- Carries an alternator's rear bearing, fixed exciter field and rear lifting lug. 1,200 a year, outdoors.
- Datum: z rearward from the frame's rear face; heights from the axis.
- Frame: steel ring, bore 376 mm, M10 threads on a 404 mm circle at top, bottom and sides, and two more 196 mm high, 80 mm apart.
- Bearing: 100 × 25 mm, z = -10 to 15, with a 90 mm sealing cap behind it. Its outer ring must slide 1 mm either way, with room for heat growth, but not creep round.
- Exciter field: 298 mm outside, rear face at z = -75, four M8 screws on a 280 mm circle, on the diagonals. Air gap 1 mm.
- End panel at z = 25; M5 cover screws on the diagonals, radius 145 above, 140 below.
- Lug at z = 52; M10 bolts 80 mm apart, 196 and 170 mm high.
- Loads: 3,900 N on the lug, upward or tilted 54° rearward; about 660 N on the bearing.
- Up to 0.3 m³/s of air passes through.

The exciter's 1 mm gap rules the machining: the frame register, the exciter's register and the bearing seat are turned in one chucking, so they share an axis.

Cast iron joins hub, posts and pads in one piece, sand cast with 2° draft. Four spokes, 38 mm wide and 14 mm thick, lie on the diagonals, in line with the posts that reach forward to the exciter. The windows between them give about 0.06 m², so all the air would pass at 0.3 / 0.06 = 5 m/s.

The bearing seat runs straight from z = -11 to its floor at z = 17. That leaves 1 mm ahead of the bearing and 2 mm behind, one of them for heat growth. A groove 2.4 mm deep at the bearing's middle squeezes a 3 mm O-ring by a fifth; it stops creep and still lets the ring slide.

Two pads rise to the lug. The upper lug bolts pass through them into the frame's steel ring, which clamps the iron in compression. The lower bolts are tapped into the pads.

The model, in build123d:

```python
"""Rear bracket, with its origin on the axis at the frame's rear face, z rearward and y upward.

Sizes that end in _X are stations behind the alternator's front flange face; the frame's rear face is at station 655."""

from math import hypot, radians, sin, sqrt, tan
from build123d import *

SHAFT_HEIGHT = 270
CAST_DRAFT = 2
CAST_FILLET = 4
CLEAR = {3: 3.4, 4: 4.5, 5: 5.5, 6: 6.6, 8: 9, 10: 11, 12: 13.5, 16: 16.5}
PITCH = {3: 0.5, 4: 0.7, 5: 0.8, 6: 1, 8: 1.25, 10: 1.5, 16: 2}
REGISTER_L = 4
REGISTER_PLAY = 0.1
REAR_RING_BORE = 376
BRACKET_X = 655
REAR_LUG_GAP = 25
REAR_LUG_GRID = (80, 26)
REAR_LUG_PCD = 400
LUG_WEB_Z = 150
BOX_X = 268
BOX_L = 414
BOX_T = 2
BOX_END_X = BOX_X + BOX_L
REAR_LUG_X = BOX_END_X + REAR_LUG_GAP
REAR_COVER_PCDS = (290, 280)
EXCITER_X = 525
EXCITER_L = 55
EXCITER_D = 298
EXCITER_PCD = 280
BEARING_X = 645
BEARING_D = 100
BEARING_W = 25
BEARING_FLOAT = 2
BRACKET_D, BRACKET_RIM_BORE, BRACKET_T, BRACKET_PCD, BRACKET_HUB_D, BRACKET_EYE_D = 428, 356, 12, 404, 130, 90
SPOKES, SPOKE_W, SPOKE_H, WINDOW_R, POST_RS, POST_W, BOSS_D, SPOT_FACE_D = 4, 38, 14, 12, (129, 163), 26, 24, 26
POST_TAP_DEPTH = 18
BOSS_TAP_DEPTH = 11
HEEL_TAP_DEPTH = 20
SEAT_PLAY = 0.02
O_RING_GROOVE = (4, 2.4)
LEAD_IN = (0.5, 1)
RELIEF_R = 0.8


def point(x, y, z):
    """A point of the product, with z counted from the axis."""
    return Vector(x, y, SHAFT_HEIGHT + z)


def place(x, y, z, up=(0, 0, 1), along=(1, 0, 0)):
    return Location(Plane(point(x, y, z), x_dir=along, z_dir=up))


def axial(x, angle=0):
    """On the axis at station x, with z to the rear."""
    return place(x, 0, 0, (1, 0, 0), (0, 1, 0)) * Rot(0, 0, angle)


def polar(r, angle):
    return Rot(0, 0, angle) * Pos(r, 0)


def circle_of(base, pcd, count, start=0):
    return [base * polar(pcd / 2, start + 360 * k / count) for k in range(count)]


def raised(places, by):
    return [p * Pos(0, 0, by) for p in places]


def flipped(places):
    return [p * Rot(180, 0, 0) for p in places]


def seen_from(base, places):
    """The places in the coordinates of a piece that stands at base."""
    return [base.inverse() * p for p in places]


SIDES = (-1, 1)
BRACKET_BOLTS = circle_of(axial(BRACKET_X + BRACKET_T), BRACKET_PCD, 4)
EXCITER_SCREWS = flipped(circle_of(axial(EXCITER_X), EXCITER_PCD, 4, 45))
LUG_BOLT_Z = sqrt(REAR_LUG_PCD ** 2 - REAR_LUG_GRID[0] ** 2) / 2
LUG_BOLT_SPOTS, LUG_PAD_SPOTS, HEEL_BOLT_SPOTS = ([Pos(s * REAR_LUG_GRID[0] / 2, LUG_BOLT_Z - share * REAR_LUG_GRID[1]) for s in SIDES] for share in (0, 0.5, 1))
REAR_SCREW_SPOTS = [polar(REAR_COVER_PCDS[k // 2] / 2, 45 + 90 * k) for k in range(SPOKES)]
REAR_SCREWS = [axial(BOX_END_X + BOX_T) * p for p in REAR_SCREW_SPOTS]


def outline(corners):
    """A face through corners (x, y) or (x, y, radius)."""
    spots, stops, edges = [Vector(c[0], c[1]) for c in corners], [], []
    for k, (corner, spot) in enumerate(zip(corners, spots)):
        if len(corner) == 2:
            stops.append((spot, spot))
            continue
        back, on = (spots[k - 1] - spot).normalized(), (spots[(k + 1) % len(spots)] - spot).normalized()
        half, r = radians(back.get_angle(on)) / 2, corner[2]
        stops.append((spot + back * (r / tan(half)), spot + on * (r / tan(half))))
        edges.append(Edge.make_three_point_arc(stops[-1][0], spot + (back + on).normalized() * (r / sin(half) - r), stops[-1][1]))
    edges += [Edge.make_line(stops[k - 1][1], stop[0]) for k, stop in enumerate(stops) if (stop[0] - stops[k - 1][1]).length > 1e-6]
    face = Face(Wire(edges))
    return face if face.normal_at().Z > 0 else -face


def turned(profile, mode=Mode.ADD):
    """Revolves corners (r, z) or (r, z, radius) about z."""
    revolve(Plane.XZ * outline(profile), Axis.Z, mode=mode)


def drill(places, d, depth):
    """Holes that go down from each place."""
    with Locations(*places):
        Cylinder(d / 2, depth, align=(Align.CENTER, Align.CENTER, Align.MAX), mode=Mode.SUBTRACT)


def tap_blind(places, d, depth):
    drill(places, d, depth)
    drill(places, round(d - PITCH[d], 1), depth + 3 * PITCH[d])


def bore_line(d, start, end):
    """Corners (r, z) of a bore with a lead-in at each end."""
    return [(d / 2 + LEAD_IN[0], start), (d / 2, start + LEAD_IN[1]), (d / 2, end - LEAD_IN[1]), (d / 2 + LEAD_IN[0], end)]


def roots(part, z):
    """The edges round the feet of what stands, off the axis, on the flat face at height z."""
    floor = max((f for f in part.faces().filter_by(Plane.XY) if abs(f.center().Z - z) < 0.001), key=lambda f: f.area)
    return [e for wire in floor.inner_wires() if hypot(wire.center(CenterOf.MASS).X, wire.center(CenterOf.MASS).Y) > 1 for e in wire.edges()]


SEAT_MOUTH_H, SEAT_FLOOR_H = BEARING_X - BRACKET_X - 3, BEARING_X + BEARING_W + BEARING_FLOAT - BRACKET_X
GROOVE_H, PAD_H, POST_H = BEARING_X + (BEARING_W - O_RING_GROOVE[0]) / 2 - BRACKET_X, BOX_END_X - BOX_T - BRACKET_X, EXCITER_X + EXCITER_L - BRACKET_X
LUG_PAD_H = REAR_LUG_X - BRACKET_X
REAR_REGISTER_R, POST_REGISTER_R, SEAT_R = (REAR_RING_BORE - REGISTER_PLAY) / 2, (EXCITER_D + REGISTER_PLAY) / 2, (BEARING_D + SEAT_PLAY) / 2
BRACKET_REGISTER = [(REAR_REGISTER_R - 1, -REGISTER_L), (REAR_REGISTER_R, 1 - REGISTER_L), (REAR_REGISTER_R, 0)]
POST_REGISTER = [(POST_REGISTER_R + LEAD_IN[0], POST_H - REGISTER_L), (POST_REGISTER_R, POST_H - REGISTER_L + LEAD_IN[1]), (POST_REGISTER_R, POST_H)]
BEARING_SEAT = [(SEAT_R + 1, SEAT_MOUTH_H), (SEAT_R, SEAT_MOUTH_H + 2), (SEAT_R, SEAT_FLOOR_H, RELIEF_R), (BRACKET_EYE_D / 2, SEAT_FLOOR_H)]
CAP_MOUTH = bore_line(BRACKET_EYE_D, SEAT_FLOOR_H, PAD_H)[2:]


def air_window(z, webbed):
    """The opening between two spokes, which widens with the draft; a web across the top one carries the lug's pads."""
    grow = abs(z) * tan(radians(CAST_DRAFT))
    with BuildSketch() as window:
        Circle(BRACKET_RIM_BORE / 2 - CAST_FILLET - 1 + grow)
        Circle(BRACKET_HUB_D / 2 + CAST_FILLET + 1 - grow, mode=Mode.SUBTRACT)
        with Locations(Rot(0, 0, 45) * Pos(SPOKE_W / 2 - grow, SPOKE_W / 2 - grow)):
            Rectangle(BRACKET_D, BRACKET_D, align=Align.MIN, mode=Mode.INTERSECT)
        if webbed:
            split(bisect_by=Plane.ZX.offset(LUG_WEB_Z + grow), keep=Keep.BOTTOM)
        fillet(window.vertices(), WINDOW_R + grow)
    return Pos(0, 0, z) * window.sketch.face()


def bracket_casting(stock=0):
    """The rear bracket with a solid hub, and this much stock on the faces that are turned."""
    lean, hub, rim, edge, lip = tan(radians(CAST_DRAFT)), BRACKET_HUB_D / 2, BRACKET_RIM_BORE / 2, BRACKET_D / 2 + max(stock, CAST_FILLET - 1), REGISTER_L + stock
    register = [(REAR_REGISTER_R + stock, -lip), (REAR_REGISTER_R + lip, -stock, CAST_FILLET), *[(edge - stock * lean, -stock)] * bool(stock)]
    with BuildPart() as part:
        turned([(0, SEAT_MOUTH_H - stock), (hub + (SEAT_MOUTH_H - stock) * lean, SEAT_MOUTH_H - stock), (hub, 0, CAST_FILLET), (rim, 0, CAST_FILLET - 1), (rim + lip * lean, -lip), *register,
                (edge, 0), (edge - SPOKE_H * lean, SPOKE_H), (hub, SPOKE_H, CAST_FILLET), (hub - (PAD_H + stock - SPOKE_H) * lean, PAD_H + stock), (0, PAD_H + stock)])
        # Posts for the exciter stator
        with BuildSketch():
            with PolarLocations(sum(POST_RS) / 2, SPOKES, 45):
                RectangleRounded(POST_RS[1] - POST_RS[0], POST_W, 6)
        extrude(amount=POST_H - lip, taper=CAST_DRAFT)
        fillet(roots(part, 0), CAST_FILLET)
        # Bosses for the rear cover
        with BuildSketch(Plane.XY.offset(SPOKE_H)):
            with Locations(*REAR_SCREW_SPOTS):
                Circle(BOSS_D / 2)
        extrude(amount=PAD_H + stock - SPOKE_H, taper=CAST_DRAFT)
        # Two pads reach through the end panel to the lifting lug
        with BuildSketch(Plane.XY.offset(SPOKE_H)):
            with Locations(*LUG_PAD_SPOTS):
                SlotCenterToCenter(REAR_LUG_GRID[1], BOSS_D, rotation=90)
        extrude(amount=LUG_PAD_H + stock - SPOKE_H, taper=CAST_DRAFT)
        fillet(roots(part, SPOKE_H), CAST_FILLET)
        for k, turn in enumerate(circle_of(Pos(), 0, SPOKES)):
            loft([turn * air_window(z, k == 0) for z in (0, SPOKE_H)], ruled=True, mode=Mode.SUBTRACT)
    return part.part


base = axial(BRACKET_X)
with BuildPart() as part:
    add(bracket_casting())
    turned([*BRACKET_REGISTER, (BRACKET_D / 2, 0), (BRACKET_D / 2, PAD_H), (BRACKET_D, PAD_H), (BRACKET_D, -REGISTER_L)], Mode.SUBTRACT)
    turned([(0, POST_H - REGISTER_L), *POST_REGISTER, (0, POST_H)], Mode.SUBTRACT)
    turned([(0, SEAT_MOUTH_H), *BEARING_SEAT, *CAP_MOUTH, (0, PAD_H)], Mode.SUBTRACT)
    drill([Pos(0, 0, GROOVE_H + O_RING_GROOVE[0])], BEARING_D + 2 * O_RING_GROOVE[1], O_RING_GROOVE[0])
    # Spot faces, open to the rim
    with BuildSketch(*seen_from(base, BRACKET_BOLTS)):
        SlotCenterPoint((SPOT_FACE_D, 0), (0, 0), SPOT_FACE_D)
    extrude(amount=SPOKE_H - BRACKET_T, mode=Mode.SUBTRACT)
    drill(seen_from(base, BRACKET_BOLTS), CLEAR[10], BRACKET_T)
    drill(raised(LUG_BOLT_SPOTS, LUG_PAD_H), CLEAR[10], LUG_PAD_H)
    tap_blind(raised(HEEL_BOLT_SPOTS, LUG_PAD_H), 10, HEEL_TAP_DEPTH)
    tap_blind(seen_from(base, raised(EXCITER_SCREWS, -EXCITER_L)), 8, POST_TAP_DEPTH)
    tap_blind(seen_from(base, raised(REAR_SCREWS, -2 * BOX_T)), 5, BOSS_TAP_DEPTH)

result = part.part
```
